We need the first pinion of a servo's gear train, 100,000 a year. It sits on a small motor's plain shaft, 1.0 across, which ends 2.9 above the motor's front face; the motor's boss takes up the first 1.0. The motor turns at up to 32,000 rpm and stalls at 1.3 mN m, many times a day, in both directions.

The pinion drives a steel wheel whose axis is 5.55 away: 47 teeth, module 0.2, 20 degrees, profile shift -0.79, tooth face from 1.3 to 2.1 above the motor's front face. The reduction is 5.2:1. In assembly the wheel comes down from above, over the pinion that is already in place. The gears run in grease.

47 teeth at 5.2:1 give nine. At 20 degrees, nine teeth need a profile shift of at least 0.47 to escape undercut, so I use 0.55 and trim the tips by 0.18 modules, as they would otherwise run thin.

The piece is tiny and wanted in quantity: metal injection moulded in 16MnCr5, with the bore reamed. The bore is 0.985, 0.015 tight on the shaft, because friction alone carries the stall torque. The rim under the tooth roots is only 0.27 thick, and the fit stretches it by up to 1.5 %, beyond its elastic limit. It is therefore left soft; hardened, it could crack.

It is 1.7 long, from 1.2 to the shaft's end at 2.9. That covers the wheel's face and stays 0.2 off the motor's boss. The teeth are chamfered at the top, where the wheel slides on, and the bore has a 0.15 lead-in below.

The model, in build123d:

```python
"""Motor pinion. z = 0 is its lower end, 1.2 above the motor's front face."""

from collections import namedtuple
from math import acos, cos, hypot, pi, radians, sin, sqrt, tan
from build123d import *

lead_in = 0.3
Stage = namedtuple("Stage", "module pinion wheel wheel_shift")
stage_1 = Stage(0.2, 9, 47, -0.79)
pressure_angle = 20
shift = 0.55  # of the pinions
tip_cut = 0.18  # modules taken off the pinions' tips
backlash = 0.015  # off each tooth: 0.03 a mesh
slip = 0.02
pinion_press = 0.015
motor_pinion_l = 1.7
rim_lead_in = 0.15
motor_shaft_d = 1
UP = (Align.CENTER, Align.CENTER, Align.MIN)


def mouth(d, size, way):
    """The lead-in of a bore d that starts at z = 0 and runs up (way 1) or down (way -1)."""
    return Cone(d / 2 + size, d / 2, size, rotation=(0 if way > 0 else 180, 0, 0), align=UP, mode=Mode.SUBTRACT)


def tip_d(module, teeth, x):
    return module * (teeth + 2 + 2 * x - (2 * tip_cut if x > 0 else 0))


def pinion_tip_d(stage):
    return tip_d(stage.module, stage.pinion, shift)


def tooth_half_angle(module, teeth, x, r):
    """Half the angle that a tooth takes up at radius r, in radians."""
    alpha = radians(pressure_angle)
    at_r = acos(min(module * teeth / 2 * cos(alpha) / r, 1))
    return (pi / 2 + 2 * x * tan(alpha) - backlash / module) / teeth + tan(alpha) - alpha - tan(at_r) + at_r


def gear_sketch(module, teeth, x):
    """Involute teeth with profile shift x, one of them on +x; the roots are rounded within the tips' clearance."""
    tip, root, base = tip_d(module, teeth, x) / 2, module * (teeth / 2 - 1.25 + x), module * teeth / 2 * cos(radians(pressure_angle))
    foot, arcs = root + module / 4, 2 if x > 0 else 1
    roll_0, roll_1 = (sqrt(max(r * r - base * base, 0)) for r in (foot, tip))
    radii = [hypot(base, roll_0 + (roll_1 - roll_0) * k / (2 * arcs)) for k in range(2 * arcs + 1)]

    def flank(r, side, tooth=0):
        angle = 2 * pi * tooth / teeth + side * tooth_half_angle(module, teeth, x, r)
        return r * cos(angle), r * sin(angle)

    with BuildLine(mode=Mode.PRIVATE) as pitch:  # one tooth and the gap after it
        for side in (-1, 1):
            for arc in range(arcs):
                ThreePointArc(*[flank(r, side) for r in radii[2 * arc:2 * arc + 3]])
            if base > foot:
                Line(flank(foot, side), flank(base, side))
        RadiusArc(flank(tip, -1), flank(tip, 1), -tip)
        ThreePointArc(flank(foot, 1), flank(root, 0, 0.5), flank(foot, -1, 1))
    with BuildSketch() as sketch:
        make_face([edge.rotate(Axis.Z, 360 * k / teeth) for k in range(teeth) for edge in pitch.edges()])
    return sketch.sketch


def pinion_solid(stage, length):
    """A pinion, its teeth chamfered at the end over which the wheel comes into mesh."""
    with BuildPart() as pinion:
        Cylinder(pinion_tip_d(stage) / 2 + slip, length, align=UP)
        chamfer(pinion.edges().group_by(Axis.Z)[-1], lead_in)
        extrude(gear_sketch(stage.module, stage.pinion, shift), amount=length, dir=(0, 0, 1), mode=Mode.INTERSECT)
    return pinion.part


machined = True

with BuildPart() as pinion:
    add(pinion_solid(stage_1, motor_pinion_l))
    if machined:
        Cylinder((motor_shaft_d - pinion_press) / 2, motor_pinion_l, align=UP, mode=Mode.SUBTRACT)
        mouth(motor_shaft_d - pinion_press, rim_lead_in, 1)

result = pinion.part
```
